Between its two end pulleys, the track belt of our panel-washing robot needs support, or the glass pushes it up. Design the support roller; 800 a year.

It runs on the inside of the lower strand. The belt is 80 mm wide, with teeth 2.5 mm high at 10 mm pitch and 3.5 mm wide at their tips. Along its middle is a V-shaped guide rib, 13 mm wide at the root of the teeth and 6.5 mm high, with flanks at 19 degrees. The roller turns on two sealed bearings, 10 x 26 x 8 mm, on a fixed axle between hangers 106 mm apart. The axle's height will be set to suit you.

On a step one roller may carry half the robot, 320 N. At full speed the belt runs 0.68 m/s. Water, grit and sun.

The roller bears on the tips of the teeth, so its diameter decides how smoothly it runs. At 44 mm it drops only 3.25² / 44 = 0.24 mm into the 6.5 mm gap between two tips, and it turns at about 300 rpm. It is 80 mm long to support the belt's full width.

The guide rib needs its own groove. Mine is 13.5 mm wide at the root of the teeth, and its floor is 7.5 mm from there, so the rib has 0.5 mm of side play and 1 mm below it. It keeps the belt in line when the robot turns. Under the groove 6 mm of wall remains over the 22 mm bore.

Each end has a bearing seat 8.3 mm deep and 25.98 mm across. The outer rings turn with the roller, so they are pressed in by 0.02 mm.

All of this is round, so it is turned from 6061 bar and anodised against grit and water.

CAD program (build123d, mm):

```python
"""Roller."""

import math
from build123d import *

N7 = 0.02
BEARINGS = {"6805": (25, 37, 7), "6001": (12, 28, 8), "6000": (10, 26, 8), "6002": (15, 32, 9), "6902": (15, 28, 7)}
END_FLOAT = 0.3
BELT_W = 80
BELT_TOOTH_H = 2.5
GUIDE_FLANK = 19
GROOVE_W = 13.5
GROOVE_DEPTH = 7.5
ROLLER_D = 44
ROLLER_W = BELT_W
ROLLER_BORE = 22


def rounded(points, radii):
    """A polygon with a radius at each corner."""
    radii = radii if isinstance(radii, list) else [radii] * len(points)
    with BuildSketch() as shape:
        Polygon(*points, align=None)
        for point, r in zip(points, radii):
            if r:
                fillet(shape.vertices().sort_by_distance((*point, 0))[0], r)
    return shape.sketch


def broken(points, c=0.5):
    """A turned piece's half section (r, z), anticlockwise, with a chamfer on each outside corner."""
    out = []
    for a, b, d in zip(points[-1:] + points, points, points[1:] + points[:1]):
        u, v = Vector(b) - Vector(a), Vector(d) - Vector(b)
        if b[0] and u.cross(v).Z > 0 and abs(u.dot(v)) < 1e-9:
            size = min(c, 0.3 * u.length, 0.3 * v.length)
            out += [(p.X, p.Y) for p in (Vector(b) - u.normalized() * size, Vector(b) + v.normalized() * size)]
        else:
            out.append(b)
    return out


def stepped(*steps, start=0.0):
    """Points (r, z) along diameters that each run up to a z."""
    starts = [start, *(z for _, z in steps)]
    return [p for (d, z), z0 in zip(steps, starts) for p in ((d / 2, z0), (d / 2, z))]


def section(outside, inside=None, start=0.0, c=0.5):
    """A half section from its outside and inside steps (diameter, up to z)."""
    return broken(stepped(*outside, start=start) + stepped(*(inside or [(0, outside[-1][1])]), start=start)[::-1], c)


def turn(points, mode=Mode.ADD):
    revolve(Plane.XZ * rounded(points, 0), Axis.Z, mode=mode)


def vee(width, depth, r, z):
    """The section (r, z) of the V-guide or of its groove, which has this width at the radius r."""
    tip = width / 2 - depth * math.tan(math.radians(GUIDE_FLANK))
    return [(r, z + width / 2), (r - depth, z + tip), (r - depth, z - tip), (r, z - width / 2)]


ROLLER_SEAT, ROLLER_SEAT_L = BEARINGS["6000"][1] - N7, BEARINGS["6000"][2] + END_FLOAT
ROLLER = section([(ROLLER_D, ROLLER_W)], [(ROLLER_SEAT, ROLLER_SEAT_L), (ROLLER_BORE, ROLLER_W - ROLLER_SEAT_L), (ROLLER_SEAT, ROLLER_W)])
ROLLER_GROOVE = vee(GROOVE_W, GROOVE_DEPTH, ROLLER_D / 2 + BELT_TOOTH_H, ROLLER_W / 2)

with BuildPart() as roller:
    turn(ROLLER)
    turn(ROLLER_GROOVE, Mode.SUBTRACT)

result = roller.part
```
